Hanging below a drone, a solenoid water valve, itself sealed to IP67, needs a cover against knocks and spray that comes off without undoing any pipe. Measured aft from the aircraft's centre and down from the plate that the valve hangs on, the valve's block runs from 84 to 134 mm, is 36 mm wide and 63 mm deep, and has M4 threads in its underside at 95 and 123 mm; its round coil reaches forward to 51 mm, and a pipe leaves aft and another to the right at 108 mm, both 42 mm down, with hexagons up to 25.4 mm over their corners. The rear pipe's swivel begins at 144 mm, and a red snap-in lens for an 18 mm hole, whose shank reaches 3.8 mm behind its head, belongs in the front, 21 mm down and 11 mm left of the middle; 150 a year.

The cover has a deep box form with openings on three sides. At 150 a year, sintering it from nylon powder avoids a mould, and PA12 stands knocks and water.

It is an open-topped box, 93 x 68 x 66 mm, with a 2 mm wall and 6 mm roundings on its upright and lower edges. It runs from 46 to 139 mm, which leaves 3 mm before the coil and 5 mm to the swivel. The lens's shank stands 1.8 mm inside the front wall, and so passes the coil with 1.2 mm. A box that started at 47 mm would leave it only 0.2 mm, while sintered walls stray by about 0.3 mm.

Two slots, 27 mm wide, run from the pipes' height up to the open rim, at the rear and on the right. They let the box slide up past the hexagons with the pipes in place. Above the pipes they stay open for about 30 mm, so some spray gets in there; the valve's own sealing has to bear it.

Inside, two 14 mm bosses rise to the valve's underside, 3 mm above the cover's outer floor. The M4 screws clamp through them and don't bend the floor. A 4 mm drain lies under the coil, and the lens snaps into its hole in the front wall.

The model, in OpenSCAD:

```openscad
// Valve cover: x runs aft and y to the right from the aircraft's centre, z up from the ground; the underside of the valve's plate is at z = 268.

$fn = 96;
eps = 0.01;

CLEAR_4 = 4.5;  // clearance hole for an M4 screw
HANGER_Z = 268;
VALVE_H = 63;
VALVE_Z = 226;
OUTLET_X = 108;
COVER = [93, 68, 66];
COVER_X = 92.5;
COVER_WALL = 2;
COVER_SCREW_X = [95, 123];
COIL_X = 66;
WINDOW = 18;  // hole
WINDOW_AT = [-11, 247];  // y and z

length = COVER[0];
width = COVER[1];
height = COVER[2];
bottom = HANGER_Z - height;
corner = 6;

// An upright post with a round lower end, standing on z = 0
module post(r, h) {
    rotate_extrude()
        intersection() {
            hull() {
                translate([0, r]) circle(r);
                translate([-r, h - 1]) square([2 * r, 1]);
            }
            square([r, h]);
        }
}

// A block with its upright and bottom edges rounded, standing on z = 0
module tub(l, w, h, r) {
    hull()
        for (x = [-1, 1], y = [-1, 1])
            translate([x * (l / 2 - r), y * (w / 2 - r), 0])
                post(r, h);
}

module shell() {
    translate([COVER_X, 0, bottom])
        difference() {
            tub(length, width, height, corner);
            translate([0, 0, COVER_WALL])
                tub(length - 2 * COVER_WALL, width - 2 * COVER_WALL, height, corner - COVER_WALL);
        }
}

difference() {
    union() {
        shell();
        for (x = COVER_SCREW_X)
            translate([x, 0, bottom])
                cylinder(r = 7, h = height - VALVE_H);
    }

    for (x = COVER_SCREW_X)
        translate([x, 0, bottom - eps])
            cylinder(d = CLEAR_4, h = height);

    translate([COIL_X, 0, bottom - eps])
        cylinder(r = 2, h = COVER_WALL + 2 * eps);  // drain

    translate([COVER_X - length / 2 - eps, WINDOW_AT[0], WINDOW_AT[1]])
        rotate([0, 90, 0])
            cylinder(d = WINDOW, h = COVER_WALL + 2 * eps);

    // it slides up round the inlet and the outlet
    for (way = [0, 90])
        translate([OUTLET_X, 0, VALVE_Z])
            rotate([0, 0, way])
                hull()
                    for (z = [0, height])
                        translate([0, 0, z])
                            rotate([0, 90, 0])
                                cylinder(d = 27, h = width);
}
```
